Diesel and hydraulic oil tanks on a field machine are emptied from below through a screwed plug. This part gives the plug its thread.

- Datum: the underside of the tank's sheet floor, which has a 20 mm hole at this place.
- The tank stands on feet 15 mm high. Below is a 4 mm deck with a 50 mm hole, on the same centre.
- The plug is M16 x 1.5 with a 12 mm shank. It seals on a copper ring 20 mm across and 1.5 mm thick.
- A spanner must reach the plug from under the deck.
- The joint to the floor must hold fuel and oil, and bear repeated tightening.
- Two tanks on each machine; 50 a year.

The sheet floor is too thin for a thread, so a slice of round bar is welded under it. It is mild steel S235, sawn, tapped through and lightly spot-faced where the ring seals, since saw marks would leak.

Its 15 mm length equals the feet's height, so the boss does not stand proud when the tank is set on a bench. The plug's thread reaches 12 - 1.5 = 10.5 mm into it.

The bar is 40 mm across. That leaves 12 mm of steel round the thread, keeps the weld away from it, and gives the 20 mm ring its full seat. The boss stands over the deck's 50 mm hole, through which a spanner reaches the plug. It is coated with the tank, but its thread and the ring's seat are masked: paint would bind the plug, and break up under the ring and let it leak.

The part in CadQuery (millimetres):

```python
"""Drain boss. The ring seals on its lower face, z = 0; the underside of the tank's floor lies on z = 15."""

import cadquery as cq

TANK_FOOT = (160, 40, 15)
DRAIN_BOSS = 40
DRAIN_THREAD = (16, 1.5)

result = (
    cq.Workplane("XY")
    .circle(DRAIN_BOSS / 2)
    .circle(DRAIN_THREAD[0] / 2)
    .extrude(TANK_FOOT[2])
)
```
